A servo's potentiometer has to follow its output shaft with no play at all, and this small piece joins the two.

Take the shaft's lower end face as zero, heights upward. The shaft has a round-ended pocket, 4.6 x 3.5 mm and 2.1 mm deep, with a recess 2 mm across and 0.6 mm deep in the middle of its floor. The potentiometer's 3 mm shaft comes up from below on the same axis. It is flatted to a blade 1.5 mm thick whose tip stands at 1.2 mm, with its broad side along the pocket. The blade enters blind at assembly, and its thickness varies a little from one potentiometer to the next.

The only load is the potentiometer's own friction, over 180 degrees of travel. It lives inside the case with some gear grease about. We use 3,000 a year.

Zero play on a bought blade of varying thickness means something has to give, so I mould the coupler in acetal, which yields locally and does not mind grease.

Outside it is 4.68 x 3.58 mm, 0.08 mm over the pocket, and presses in; a 0.2 mm chamfer leads it. The oblong shape fixes its angle to the shaft.

The socket is 3.1 x 1.6 mm and 1.3 mm deep, so the blade's tip stays 0.1 mm off its floor. A plain socket of that size would rattle. Six crush ribs close it: two on each flat, 1.4 mm apart across the 1.5 mm blade, and one at each end, 2.9 mm apart. Their lowest 0.3 mm tapers, so the blade finds its way in. The gate goes on the back, where the pocket's recess takes its stub.

The part in FreeCAD (millimetres):

```python
"""Sensor coupler. Pressed into the output gear, it grips the sensor's blade without play."""

import FreeCAD as App
import Part
from FreeCAD import Vector

EDGE = 0.2
LEAD_IN = 0.15
COUPLER_L, COUPLER_W, COUPLER_H, COUPLER_PRESS = 4.6, 3.5, 2.1, 0.08
SOCKET_DEPTH, SOCKET_PLAY, GRIP_PRESS, GRIP_R, GRIP_PITCH, GRIP_LEAD = 1.3, 0.05, 0.1, 0.25, 2, 0.3  # crush ribs, tight on the blade
SENSOR_SHAFT_D = 3
BLADE_W = 1.5

flat_ribs = [(x * GRIP_PITCH / 2, y * ((BLADE_W - GRIP_PRESS) / 2 + GRIP_R), GRIP_LEAD) for x in (-1, 1) for y in (-1, 1)]
end_ribs = [(x * ((SENSOR_SHAFT_D - GRIP_PRESS) / 2 + GRIP_R), 0, GRIP_LEAD) for x in (-1, 1)]

r = (COUPLER_W + COUPLER_PRESS) / 2
c = (COUPLER_L - COUPLER_W) / 2
outline = Part.Wire([
    Part.LineSegment(Vector(-c, -r, 0), Vector(c, -r, 0)).toShape(),
    Part.Arc(Vector(c, -r, 0), Vector(c + r, 0, 0), Vector(c, r, 0)).toShape(),
    Part.LineSegment(Vector(c, r, 0), Vector(-c, r, 0)).toShape(),
    Part.Arc(Vector(-c, r, 0), Vector(-c - r, 0, 0), Vector(-c, -r, 0)).toShape(),
])
coupler = Part.Face(outline).extrude(Vector(0, 0, COUPLER_H))
coupler = coupler.makeChamfer(EDGE, [e for e in coupler.Edges if e.CenterOfMass.z > COUPLER_H - 1e-4])

socket_l = SENSOR_SHAFT_D + 2 * SOCKET_PLAY
socket_w = BLADE_W + 2 * SOCKET_PLAY
socket = Part.makeBox(socket_l, socket_w, SOCKET_DEPTH, Vector(-socket_l / 2, -socket_w / 2, 0))
socket = socket.makeFillet(GRIP_R, [e for e in socket.Edges if abs(e.CenterOfMass.z - SOCKET_DEPTH / 2) < 1e-4])
coupler = coupler.cut(socket)
mouth = [e for e in coupler.Edges
         if abs(e.CenterOfMass.z) < 1e-4 and all(abs(v.Y) < socket_w / 2 + 1e-4 for v in e.Vertexes)]
coupler = coupler.makeChamfer(LEAD_IN, mouth)

# Crush ribs, pointed toward the blade: two on each flat, and one at each end
ribs = []
for x, y, z in flat_ribs + end_ribs:
    ribs.append(Part.makeCylinder(GRIP_R, SOCKET_DEPTH - GRIP_LEAD, Vector(x, y, z)))
    ribs.append(Part.makeCone(GRIP_R / 2, GRIP_R, GRIP_LEAD, Vector(x, y, z - GRIP_LEAD)))
coupler = coupler.multiFuse(ribs).removeSplitter()

result = coupler
Part.show(result)
```
